Needed: the cover for the left flank of a cat toy car, between gearbox and wheel. 200,000 a year. Datum: floor under the axle's middle; x left, y rear, z up.

- It fills a round-ended opening of 52 × 24.5 mm, centred at y −17.5, z 22, in shells 1.8 mm thick that close from above and below at z 23.5.
- It lies flush with the body, whose flat flank is at x 20.3.
- The gearbox lid's outer face is at x 15.4. It offers a 1.5 mm hole at y 4.1 and a 1.5 × 1.9 mm slot at y −12, both at z 18 and 1.2 mm deep. They must hold the part until the shells close.
- Lid bosses reach x 17.0, and motor leads x 17.7.
- A wheel boss of 4.8 mm turns through it at y 0, z 18. The wheel's web is at x 23.3, inside a drum of 20 mm bore. Hair must stay out.
- A paw presses with 15 N. Claw marks shouldn't show.

The shells close round this panel, so they can also keep it in. A flange 0.9 mm wider than the opening sits behind their walls, and no screw or glue is needed. ABS matches the shells and moulds cleanly with the fine surface wanted here.

Two studs of 1.54 mm press into the lid's 1.5 mm hole and slot, enough to carry the panel during assembly. Their shoulders land on the lid under a paw; the skirt follows after 0.1 mm.

Behind the 1.8 mm face the panel is hollow to x 18.5, which clears bosses and leads.

Round the wheel's boss stands a collar, 5.4 mm in bore and reaching x 22.5. It leaves 0.3 mm round the boss and 0.8 mm to the web, so hair has to turn a corner inside the drum.

Slanted flutes 0.12 mm deep, with rows of low dots between them, break up scratches. They are shallow and face the mould's opening, so they release freely.

The model, in build123d:

```python
"""Left panel."""

import functools
import math
from bisect import bisect
from itertools import accumulate
from build123d import *

MIDDLE = dict(nose=-56, rear=18, belly=3, roof=44, brow=36, chin=22.5, rump=21.5)
FLANK = dict(nose=-41.3, rear=6.5, belly=11.3, roof=32.6, brow=11, chin=12.5, rump=10)
FLANK_X, BULGE_X = 20.3, 21.3  # the flat flank, and how far the rounding would reach without it
FULL_ACROSS, FULL_CHIN = 2.5, 2.4  # 2 is an ellipse, more is fuller
SEAM_Z = 23.5  # the shells meet at the widest line
WALL = 1.8
DRAFT = 0.6
GAP = 0.1  # round a trapped piece
LEAD_IN = 0.3  # at bores, pegs and pockets
PANEL_L, PANEL_H, PANEL_AT = 52, 24.5, (-17.5, 22)
PANEL_FLANGE, PANEL_SKIRT, PANEL_BACK_X = 0.9, 1.3, 15.5
RIB_PITCH, RIB_SLANT, RIB_W, RIB_DEEP, RIB_MARGIN = 2.2, 22, 1.2, 0.12, 2.1
DOT_PITCH, DOT_D, DOT_H = 2.6, 0.8, 0.08
COLLAR_D, COLLAR_BORE, COLLAR_X = 7.6, 5.4, 22.5  # hair guard round the hub
STUDS, STUD_D, STUD_TIGHT, STUD_R = (-12, 4.1), 1.5, 0.04, 1.1  # level with the axle; they press into the gear lid
WHEEL_R = 18
RIM = 14.2
LID_T = 1.2
LID_OUT = RIM + LID_T


def sin(degrees):
    return math.sin(math.radians(degrees))


def cos(degrees):
    return math.cos(math.radians(degrees))


def level(z):
    return Plane.XY.offset(z)


LEFT = Plane((0, 0, WHEEL_R), x_dir=(0, 1, 0), z_dir=(1, 0, 0))


def side_outline(x, nose, rear, belly, roof, brow, chin, rump):
    """The closed outline at x: four quarter curves that meet at the seam, with a straight roof and belly between."""
    def quarter(y, length, z, full):
        return [Vector(x, y + length * (1 - abs(cos(a)) ** (2 / full)), SEAM_Z + (z - SEAM_Z) * sin(a) ** (2 / full)) for a in range(91)]

    def spaced(fine):
        run = [0, *accumulate((b - a).length for a, b in zip(fine, fine[1:]))]
        spots = [(bisect(run, s := run[-1] * k / 16) - 1, s) for k in range(16)]
        return [fine[i] + (fine[i + 1] - fine[i]) * ((s - run[i]) / (run[i + 1] - run[i])) for i, s in spots]

    points = spaced(quarter(nose, brow, roof, 2) + quarter(rear, -rump, roof, 2)[::-1])
    points += spaced(quarter(rear, -rump, belly, 2) + quarter(nose, chin, belly, FULL_CHIN)[::-1])
    return Wire([Edge.make_spline(points[23:] + points[:23], periodic=True, parameters=list(range(33)))])


@functools.cache
def skin(inset=0.0):
    """The body as one solid, or the same so much further in."""
    inward = dict(nose=1, rear=-1, belly=1, roof=-1, brow=-1, chin=-1, rump=-1)
    reach, flat = BULGE_X - inset, FLANK_X - inset
    fall = lambda x: (1 - abs(x / reach) ** FULL_ACROSS) ** (1 / FULL_ACROSS)
    sections = []
    for k in range(-8, 9):
        x = flat * sin(k * 9) / sin(72)
        share = (fall(x) - fall(flat)) / (1 - fall(flat))
        sizes = {name: (FLANK[name] + way * inset / 4) * (1 - share) + (MIDDLE[name] + way * inset) * share for name, way in inward.items()}
        sections.append(side_outline(x, **sizes))
    return Solid.make_loft(sections)


def post(at, radius, tip, root, draft=DRAFT):
    """A round boss or core pin along z, of that radius at its tip."""
    wide = radius + abs(root - tip) * math.tan(math.radians(draft))
    return Solid.make_cone(radius, wide, abs(root - tip), Plane((*at, tip), z_dir=(0, 0, root - tip)))


def peg(d, root, tip):
    """A straight peg on the z axis, with a lead-in."""
    with BuildPart() as part:
        with BuildSketch(level(root)):
            Circle(d / 2)
        extrude(amount=tip - root)
        chamfer(part.edges().filter_by(GeomType.CIRCLE).sort_by_distance((0, 0, tip))[0], LEAD_IN)
    return part.part


def panel_prism(more, x0, x1, taper=0.0):
    with BuildPart() as part:
        with BuildSketch(Plane.YZ.offset(x0)), Locations(PANEL_AT):
            SlotOverall(PANEL_L + 2 * more, PANEL_H + 2 * more)
        extrude(amount=x1 - x0, taper=taper)
    return part.part


def panel_texture(clear):
    """Slanted flutes, and rows of dots on the ribs between them; none near the (y, z, radius) in clear."""
    along, across = Vector(0, -sin(RIB_SLANT), cos(RIB_SLANT)), Vector(0, cos(RIB_SLANT), sin(RIB_SLANT))
    middle, half = Vector(FLANK_X, *PANEL_AT), (PANEL_L - PANEL_H) / 2
    free = lambda p, edge: (math.hypot(max(abs(p.Y - middle.Y) - half, 0), p.Z - middle.Z) < PANEL_H / 2 - RIB_MARGIN - edge
                            and all(math.hypot(p.Y - y, p.Z - z) > r + edge for y, z, r in clear))
    cutter, ball = (RIB_W**2 / 4 + RIB_DEEP**2) / (2 * RIB_DEEP), (DOT_D**2 / 4 + DOT_H**2) / (2 * DOT_H)
    flutes, dots = [], []
    for k in range(-11, 12):
        line = [middle + across * k * RIB_PITCH + along * (j / 4) for j in range(-70, 71)]
        ends = [p for p, before, after in zip(line[1:], line, line[2:]) if free(p, RIB_W / 2) and free(before, RIB_W / 2) != free(after, RIB_W / 2)]
        for a, b in ((a, b) for a, b in zip(ends[::2], ends[1::2]) if (b - a).length > 1):
            run, out = (b - a).length, cutter - 1.5 * RIB_DEEP  # each flute runs out at both ends
            edge = Wire.make_polygon([(0, 0, -0.6), (out, 0, -0.6), (cutter, 0, 0.3), (cutter, 0, run - 0.3), (out, 0, run + 0.6), (0, 0, run + 0.6)])
            flutes.append(Plane(a + Vector(cutter - RIB_DEEP, 0, 0), x_dir=(1, 0, 0), z_dir=along).location * Solid.revolve(Face(edge), 360, Axis.Z))
        for j in range(-4, 5):
            p = middle + Vector(0, (k + 0.5) * RIB_PITCH / cos(RIB_SLANT), 0) + along * (j * DOT_PITCH)
            if free(p, DOT_D / 2):
                dots.append(Solid.make_sphere(ball, Plane(p - Vector(ball - DOT_H, 0, 0), z_dir=(1, 0, 0)), angle1=60))
    return flutes, dots


def panel(clear=()):
    flutes, dots = panel_texture([(0, WHEEL_R, COLLAR_D / 2 + 0.3), *clear])
    with BuildPart() as part:
        add(skin() & panel_prism(-GAP / 2, PANEL_BACK_X, 22, DRAFT))
        add(skin(WALL + 0.05) & panel_prism(PANEL_FLANGE, PANEL_BACK_X, 17.6, DRAFT))
        add(panel_prism(-GAP - PANEL_SKIRT, 15, FLANK_X - WALL, DRAFT), mode=Mode.SUBTRACT)
        with BuildSketch(Plane.YZ.offset(FLANK_X - 0.5)), Locations((0, WHEEL_R)):
            Circle(COLLAR_D / 2)
        extrude(amount=COLLAR_X - FLANK_X + 0.5, taper=1)
        with BuildSketch(Plane.YZ.offset(COLLAR_X)), Locations((0, WHEEL_R)):
            Circle(COLLAR_BORE / 2)
        extrude(amount=-5, taper=-1, mode=Mode.SUBTRACT)
        stud = post((0, 0), STUD_R, LID_OUT, FLANK_X - WALL + 0.2).fuse(peg(STUD_D + STUD_TIGHT, LID_OUT, RIM))
        add([LEFT.location * Pos(y, 0) * stud for y in STUDS])
        add(flutes, mode=Mode.SUBTRACT)
        add(dots)
    return part.part


@functools.cache
def make_left_panel():
    return panel()


result = make_left_panel()
```
